A prosthetic foot ends in a split pair of stacked leaf springs, and this part covers the right-hand tip, meets the floor at push-off and fills the toe of the foot shell. Measured from the foot's centre line, the floor and the part's rear face, the spring tip spans 7 to 30 mm across and 1.6 to 9.5 mm high at that face; 30.5 mm further forward it ends, spanning 7.5 to 23.5 mm across and 5.2 to 10.1 mm high. The shell leaves room to 56 mm ahead of the rear face and 35 mm from the centre line, the inner side must stay 4 mm clear of that line, push-off presses 735 N up into the part some 14 mm ahead of its rear face, often in the wet, and we need 600 a year.

The cap has to cushion a hard spring tip in a thin space, so I mould it in TPU, which bears abrasion and bending. Spread over 21 × 20 mm of spring, 735 N is only 1.75 MPa.

The pocket follows the spring tip, and the cap is bonded on. The tip's underside rises forward at 7° and its top at 1.3°. The cap therefore slides on, and off its mould core, along a line rising 5°. Both faces then have draft, about 2° below and 4° above.

At the rear face about 1 mm of TPU lies under the spring and 2.4 mm beside it. The nose runs on to about 50 mm. A smaller core reaches 15 mm past the spring's end, so the thick toe doesn't become a solid lump that sinks as it cools. Outer edges are rounded to 1.8 mm where they meet the shell.

CAD program (CadQuery, mm):

```python
"""Right toe cap.

The outlines are measured from the ankle's axis (Y, toward the heel), the floor (Z) and the foot's centre line (X).
The finished solid is then moved: its origin lies on the centre line in the rear face, 5 mm above the floor, and its Y axis runs along the line on which the cap slides, 5 degrees off level.
"""

import math
import cadquery as cq

ANKLE_Z = 46  # the ankle's axis above the floor
KEEL_SLOPE = 13


def turned_by(point, degrees):
    c, s = math.cos(math.radians(degrees)), math.sin(math.radians(degrees))
    return point[0] * c - point[1] * s, point[0] * s + point[1] * c


KEEL_DROP = 15
KEEL_T = 8
TONGUE_Y, TONGUE_TOP, TOE_Y = -146, 10.1, -115.5  # the springs' tips and, behind them, the toe caps' rear faces
BOND = [(TONGUE_Y, 7.4), (-120, 6.3)]  # keel and sole plate lie on each other here
SOLE_SIDE = [(TONGUE_Y, 5.2), (-96, -1.0, 165), (-22, 13.5, 150), (51, -0.9, 60), (66, 1.2), (66, 5.6), (51.5, 3.5, 55), (-22, 18.7, 155), (-92, 3.6, 150), *BOND[::-1]]
TONGUE = [(1.5, -101), (7, -114), (7.5, TONGUE_Y, 2), (23.5, TONGUE_Y, 3), (28.3, -134, 30), (30, TOE_Y), (31.5, TOE_Y)]
TOE_WAY = 5  # the toe caps slide on along a line that rises by this angle
TOE_PLAN = [(4.5, TOE_Y), (5, -166, 2.5), (22, -159, 30), (32.5, -134, 45), (32.5, TOE_Y)]
TOE_SIDE = [(TOE_Y + 2, 0.2), (-141, 2.6, 200), (-170, 9.4), (-170, 16.6), (-142, 10.9, 160), (TOE_Y + 2, 10.7)]
TOE_ROUND = 1.8
TOE_CORE = ([(-161, 9.7), (-145, 5.8), (-145, 9.9), (-161, 11.1)], [(8.2, -161), (13, -161), (22.5, -145), (7.9, -145)])  # side and plan


def prism(plane, points):
    """An outline through (a, b) or (a, b, corner radius), extruded 50 mm to both sides of a plane; its first corner is sharp."""
    path = cq.Workplane(plane).workplane(offset=-50).moveTo(*points[0])
    for before, p, after in zip(points, points[1:], [*points[2:], points[0]]):
        if len(p) == 2:
            path = path.lineTo(*p)
            continue
        here, r = cq.Vector(*p[:2]), p[2]
        u, v = ((cq.Vector(*q[:2]) - here).normalized() for q in (before, after))
        half = u.getAngle(v) / 2
        start, end = (here + way * (r / math.tan(half)) for way in (u, v))
        middle = here + (u + v).normalized() * (r / math.sin(half) - r)
        path = path.lineTo(start.x, start.y).threePointArc((middle.x, middle.y), (end.x, end.y))
    return path.close().extrude(100)


def between(line, at):
    """Reads the line through two points (a, b) at a."""
    (a0, b0), (a1, b1) = line
    return b0 + (b1 - b0) * (at - a0) / (a1 - a0)


def on_keel(along, below):
    y, z = turned_by((along, -KEEL_DROP - below), KEEL_SLOPE)
    return y, z + ANKLE_Z


KEEL_SIDE = [(TONGUE_Y, TONGUE_TOP), (*on_keel(-100, 0), 230), on_keel(50, 0), on_keel(50, KEEL_T), (*on_keel(-10, KEEL_T), 300), (-90, between(BOND, -90), 230), BOND[0]]


def toe_cap_body():
    plan = [(TOE_PLAN[0][0], TOE_Y + 1), *TOE_PLAN[1:-1], (TOE_PLAN[-1][0], TOE_Y + 1)]
    behind = cq.Workplane("XY").box(200, 20, 200).translate((0, TOE_Y + 10, 0))
    return (
        prism("YZ", TOE_SIDE)
        .intersect(prism("XY", plan))
        .edges()
        .filter(lambda e: e.Center().y < TOE_Y and abs(e.tangentAt(0.5).z) < 0.5)
        .fillet(TOE_ROUND)
        .cut(behind)
    )


def toe_cap_pocket():
    """The room of the two springs' tongues, cored on into the tip."""
    mouth = TOE_Y + 1
    slice_there = cq.Workplane("XY").box(120, 0.01, 200).translate((0, mouth + 0.005, 0))
    high = prism("YZ", KEEL_SIDE).intersect(slice_there).val().BoundingBox().zmax
    side = [SOLE_SIDE[0], (mouth, between([p[:2] for p in SOLE_SIDE[:2]], mouth)), (mouth, high), KEEL_SIDE[0]]
    plan = [(TONGUE[1][0], mouth), *TONGUE[2:5], (TONGUE[5][0] + 0.1, mouth)]
    tongue, core = (prism("YZ", a).intersect(prism("XY", b)) for a, b in ((side, plan), TOE_CORE))
    return tongue.union(core)


result = (
    toe_cap_body()
    .cut(toe_cap_pocket())
    .translate((0, -TOE_Y, -5))
    .rotate((0, 0, 0), (1, 0, 0), TOE_WAY)
)
```
